The last shaft of a planetary gearmotor carries three planets and drives a gate hub. Distances are from the mounting face.

- Planets: 16.5 mm over tips, 13 mm wide, from 37.6 to 24.6 mm behind, on 13.1 mm radius, 120° apart; pins 6 × 22 mm.
- A sun gear, 11.7 mm across, enters from the rear to 24.6 mm behind.
- Room: a fixed ring gear, which the planets mesh with, 40.9 mm inside its tips, from 41.8 to 23 mm behind; then 40 mm bore to 19 mm behind, then 19 mm diameter up to the bearings.
- Two bearings, 12 × 28 × 8 mm, fill the last 16 mm behind the face. A collar pressed on the shaft covers 0 to 8 mm ahead.
- Hub: 12 mm bore, 4 × 4 × 18 mm key with one square end at the collar. Tip 27 mm ahead; M4 end screw entering 10 mm.
- 36 N m peak; 250 N across, 16 mm ahead; 100 N rearward.
- 2,000 a year.

At 36 N m each pin carries 36,000 / 13.1 / 3 = 916 N. Pins held at one end would tilt and load the teeth on one edge. So the carrier is a cage, with cheeks of 4 and 5 mm joined by three posts, and one reaming pass lines up both ends of each hole.

I turn cage and shaft as one piece from tempered 42CrMo4, which leaves no joint to carry the torque. The cage is 38 mm across. Planets enter through milled windows 21 mm wide and 13.2 mm long, which leave 0.2 mm of float. The windows' corners have 2 mm radius, which leaves 17 mm of each cheek flat for the 16.5 mm planets. Radii of 3 mm would leave only 15 mm, and planets with 0.3 mm chamfers would touch them, which would cut the float to 0.13 mm. A 13 mm bore admits the sun.

A 16 mm shoulder stops the bearings. Their seat is ground to 12.006 mm, with a relief groove at the shoulder, and continues under the collar; the hub's end is 11.99 mm. The keyway's round rear end hides under the collar, so the key bears over 16 mm. The M4 thread is 12 mm deep.

CAD program (OpenSCAD, mm):

```openscad
// Output shaft. In one piece with the second carrier, a cage whose two cheeks hold each pin at both ends. The planets go in through its windows.
//
// z = 0 is the cage's rear face, 41.7 mm behind the mounting face, and z points to the shaft's tip.

$fn = 96;
eps = 0.1;

SHAFT_D = 12;
COVER_L = 19;
REAR_BELL_L = 23;
BARE_STACK_L = 58;
FRONT_BELL_L = 15;
BARREL_L = 36;
BAND_L = 11;
NOSE_L = 20;
SHAFT_OUT = 27;
X_REAR_BELL = COVER_L;
X_FRONT_BELL = X_REAR_BELL + REAR_BELL_L + BARE_STACK_L;
X_RING = X_FRONT_BELL + FRONT_BELL_L;
RING_L = BARREL_L + BAND_L;
X_NOSE = X_RING + RING_L;
X_FACE = X_NOSE + NOSE_L;
X_TIP = X_FACE + SHAFT_OUT;
EDGE = 0.3;  // chamfer on bare edges
LEAD_IN = 0.5;  // chamfer on spigots and seats
SLIP = 0.01;
BEARING_GRIP = 0.006;
PRESS = 0.02;
END_FLOAT = 0.1;
RELIEF_W = 1.1;  // undercut at ground shoulders
RELIEF_DEEP = 0.15;
FRONT_SPIGOT_L = 10;
OUTPUT_BEARING = [12, 28, 8];
X_MOTOR_SHAFT_END = X_RING + FRONT_SPIGOT_L;
PLANETS = 3;
FACE_1 = 8;
ORBIT_2 = 13.1;
FACE_2 = 13;
PLANET_ANGLES = [for (k = [0 : PLANETS - 1]) k * 360 / PLANETS];
PIN_D = 6;
CARRIER_D = 38;
CARRIER_T = 6;
WASHER_T = 0.5;
// the output carrier is a cage: two cheeks and three posts
REAR_CHEEK = 4;
FRONT_CHEEK = 5;
SUN_ROOM_D = 13;
// the corners leave 17 of each cheek flat, for planets 16.5 across
WINDOW_L = FACE_2 + 2 * END_FLOAT;
WINDOW_W = 21;
WINDOW_CORNER = 2;
WINDOW_FLOOR = 3;
CAGE_L = REAR_CHEEK + WINDOW_L + FRONT_CHEEK;
X_PLANET_1 = X_MOTOR_SHAFT_END + WASHER_T + END_FLOAT;
X_CARRIER_1 = X_PLANET_1 + FACE_1 + END_FLOAT;
X_CARRIER_2 = X_CARRIER_1 + CARRIER_T + WASHER_T + END_FLOAT;
X_OUTPUT_BEARING = X_FACE - 2 * OUTPUT_BEARING[2];
COLLAR_D = 16;
COLLAR_L = 8;
KEY_W = 4;
KEY_L = 18;
KEY_DEEP = 2.5;
KEY_ANGLE = 270;
KEYWAY_W = KEY_W - PRESS;  // P9
KEY_BEARS = KEY_L - KEY_W / 2;
// M4 centre hole, threaded 12 deep, for the screw that draws a hub against the collar
TIP_SCREW = 4;
TIP_PITCH = 0.7;
TIP_MOUTH = 5;
TIP_THREAD = 12;
TIP_DRILL = 14.5;
OUTPUT_SHAFT_L = X_TIP - X_CARRIER_2;
TIP_CHAMFER = 0.8;

PIN_HOLE_D = PIN_D - PRESS;
OUTPUT_SEAT_D = SHAFT_D + BEARING_GRIP;
OUTPUT_SHOULDER = X_OUTPUT_BEARING - X_CARRIER_2;
OUTPUT_SEAT_END = X_FACE + COLLAR_L - X_CARRIER_2;
WINDOW_AT = REAR_CHEEK + WINDOW_L / 2;
OUTPUT_SHAFT_OUTLINE = [
    [0, 0],
    [CARRIER_D, 0, LEAD_IN],
    [CARRIER_D, CAGE_L, LEAD_IN],
    [COLLAR_D, CAGE_L],
    [COLLAR_D, OUTPUT_SHOULDER, EDGE],
    [OUTPUT_SEAT_D, OUTPUT_SHOULDER],
    [OUTPUT_SEAT_D, OUTPUT_SEAT_END],
    [SHAFT_D - SLIP, OUTPUT_SEAT_END + 0.5],
    [SHAFT_D - SLIP, OUTPUT_SHAFT_L, TIP_CHAMFER],
    [0, OUTPUT_SHAFT_L]
];

// A place on a round wall, with z pointing outward and x along the axis.
module radial(r, angle, z) {
    rotate(angle) translate([r, 0, z]) rotate([180, -90, 0]) children();
}

function corner(row) = [row[0] / 2, row[1]];
function toward(a, b, length) = a + (b - a) / norm(b - a) * length;

// The [r, z] corners of a turned outline whose rows are [diameter, z] or [diameter, z, chamfer].
function chamfered(outline) = let (n = len(outline)) [
    for (k = [0 : n - 1])
        let (
            row = outline[k],
            p = corner(row),
            before = corner(outline[(k + n - 1) % n]),
            after = corner(outline[(k + 1) % n])
        )
        each (len(row) > 2 ? [toward(p, before, row[2]), toward(p, after, row[2])] : [p])
];

// Section of the relief groove that begins at z in a shaft of diameter d.
module undercut(d, z) {
    translate([d / 2 - RELIEF_DEEP, z]) square([RELIEF_DEEP + 0.1, RELIEF_W]);
}

// A 90 degree countersink of radius r at z = 0, narrowing upward.
module countersink(r) {
    translate([0, 0, -eps]) cylinder(h = r + eps, r1 = r + eps, r2 = 0);
}

module tapped_hole(size, pitch, thread, drilled) {
    translate([0, 0, -thread]) cylinder(h = thread + eps, d = size);
    translate([0, 0, -drilled]) cylinder(h = drilled + eps, d = size - pitch);
}

module pin_hole() {
    translate([0, 0, -eps]) cylinder(h = CAGE_L + 2 * eps, d = PIN_HOLE_D);
    countersink(PIN_D / 2 + EDGE);
}

module window() {
    hull()
        for (x = [-1, 1], y = [-1, 1])
            translate([x * (WINDOW_L / 2 - WINDOW_CORNER), y * (WINDOW_W / 2 - WINDOW_CORNER), 0])
                cylinder(h = CARRIER_D / 2, r = WINDOW_CORNER);
}

module keyway() {
    hull()
        for (x = [0, KEY_BEARS])
            translate([x, 0, -KEY_DEEP]) cylinder(h = KEY_DEEP, d = KEYWAY_W);
}

difference() {
    rotate_extrude($fn = 192)
        difference() {
            polygon(chamfered(OUTPUT_SHAFT_OUTLINE));
            undercut(OUTPUT_SEAT_D, OUTPUT_SHOULDER);
        }
    translate([0, 0, -eps]) cylinder(h = REAR_CHEEK + WINDOW_L + eps, d = SUN_ROOM_D);
    for (angle = PLANET_ANGLES) {
        rotate(angle) translate([ORBIT_2, 0, 0]) pin_hole();
        radial(WINDOW_FLOOR, angle, WINDOW_AT) window();
    }
    // the keyway's rear end lies under the collar
    radial(SHAFT_D / 2, KEY_ANGLE, OUTPUT_SEAT_END) keyway();
    translate([0, 0, OUTPUT_SHAFT_L]) {
        tapped_hole(TIP_SCREW, TIP_PITCH, TIP_THREAD, TIP_DRILL);
        mirror([0, 0, 1]) countersink(TIP_MOUTH / 2);
    }
}
```
